Two of these plates form the sides of the column that carries a lifting boom. They are joined by front and back strips, 6 mm thick and bent to a 10 mm inside radius.

Take x rearward and z up from the floor under the front axle. The column's foot plate has its top at z = 455, with the column centred at x = 844. The boom's pivot tube, 64 mm outside, passes through at x = 1,250, z = 1,405. At worst the boom pulls there with 20 kN upward and 11 kN rearward, shared by both plates.

Control boxes are screwed on with M6 at z = 690 (x = 853 and 925) and z = 825 (x = 880 and 952). Pipe clamps take M5 at (950, 925) and (1,153, 1,250). Yearly need: 200.

A straight plate from foot to pivot would be the simplest, but at z = 690 a 112 mm wide one would cover only x = 883 to 1,005 and miss the box screw at 853. The plate therefore leans 11° up to z = 890 and 32° above that.

At the foot the pull bends the column by 11 kN × 0.95 m − 20 kN × 0.406 m = 2.3 kN m. If the two plates took it without the strips, 6 × 112 mm each would see about 93 N/mm² in bending and 16 in tension. S355 has ample margin.

Each plate is laser cut flat, which suits a bent outline with no bend in the metal. The corners at the kink have radii of 16 and 10 mm to match the strips. The top is a 112 mm disc round a 64.4 mm hole, so the pivot tube slides in for welding. The M6 and M5 holes are tapped in the plate, and the finished column is powder coated.

The part in CadQuery (millimetres):

```python
"""Column side, drawn flat: x is the brief's x, y is the brief's height z, and the thickness runs along the program's z."""

import math
import cadquery as cq

REAR_TOP = 440
BOOM_PIN = (1250, 1405)
COLUMN_DEPTH = 112
COLUMN_T = 6
KINK_Z = 890
UPPER_LEAN = 32
LOWER_LEAN = 11
FOOT_T = 15
PIVOT_TUBE_D = 64
COLUMN_CLAMP_Z = (925, 1250)
BOX_MOUNT_Z = (690, 825)
BOX_MOUNT_X = 36


def sin(degrees):
    return math.sin(math.radians(degrees))


def cos(degrees):
    return math.cos(math.radians(degrees))


def tan(degrees):
    return math.tan(math.radians(degrees))


def heading(a, b):
    return math.degrees(math.atan2(b[1] - a[1], b[0] - a[0]))


def polar(start, length, angle):
    return start[0] + length * cos(angle), start[1] + length * sin(angle)


def column_x(z):
    """The column's centre line at a height."""
    kink = BOOM_PIN[0] - (BOOM_PIN[1] - KINK_Z) * tan(UPPER_LEAN)
    return kink + (z - KINK_Z) * tan(UPPER_LEAN if z > KINK_Z else LOWER_LEAN)


COLUMN_FOOT_Z = REAR_TOP + FOOT_T
BOX_MOUNTS = [(column_x(z) + side * BOX_MOUNT_X, z) for z in BOX_MOUNT_Z for side in (-1, 1)]


def parallel(points, distance):
    """A polyline moved to its left."""
    ways = [heading(a, b) for a, b in zip(points, points[1:])]
    turns = [(b - a + 180) % 360 - 180 for a, b in zip([ways[0], *ways], [*ways, ways[-1]])]
    return [polar(p, distance / cos(turn / 2), way + turn / 2 + 90) for p, way, turn in zip(points, [ways[0], *ways], turns)]


def column_line(out):
    """The column's front (out > 0) or rear edge, from the foot upward."""
    line = parallel([(column_x(z), z) for z in (COLUMN_FOOT_Z, KINK_Z, BOOM_PIN[1])], out)
    return [polar(line[0], (COLUMN_FOOT_Z - line[0][1]) / cos(LOWER_LEAN), 90 - LOWER_LEAN), *line[1:]]


front, rear = column_line(COLUMN_DEPTH / 2), column_line(-COLUMN_DEPTH / 2)
side = (
    cq.Workplane("XY")
    .polyline(front)
    .threePointArc(polar(BOOM_PIN, COLUMN_DEPTH / 2, 90 - UPPER_LEAN), rear[2])
    .lineTo(*rear[1])
    .lineTo(*rear[0])
    .close()
    .extrude(COLUMN_T)
)
side = side.edges(cq.selectors.NearestToPointSelector((*front[1], COLUMN_T / 2))).fillet(16)
side = side.edges(cq.selectors.NearestToPointSelector((*rear[1], COLUMN_T / 2))).fillet(10)
side = (
    side.faces(">Z")
    .workplane(origin=(0, 0, COLUMN_T))
    .pushPoints([BOOM_PIN])
    .hole(PIVOT_TUBE_D + 0.4)
    .pushPoints(BOX_MOUNTS)
    .hole(6)
    .pushPoints([(column_x(z), z) for z in COLUMN_CLAMP_Z])
    .hole(5)
)

result = side
```
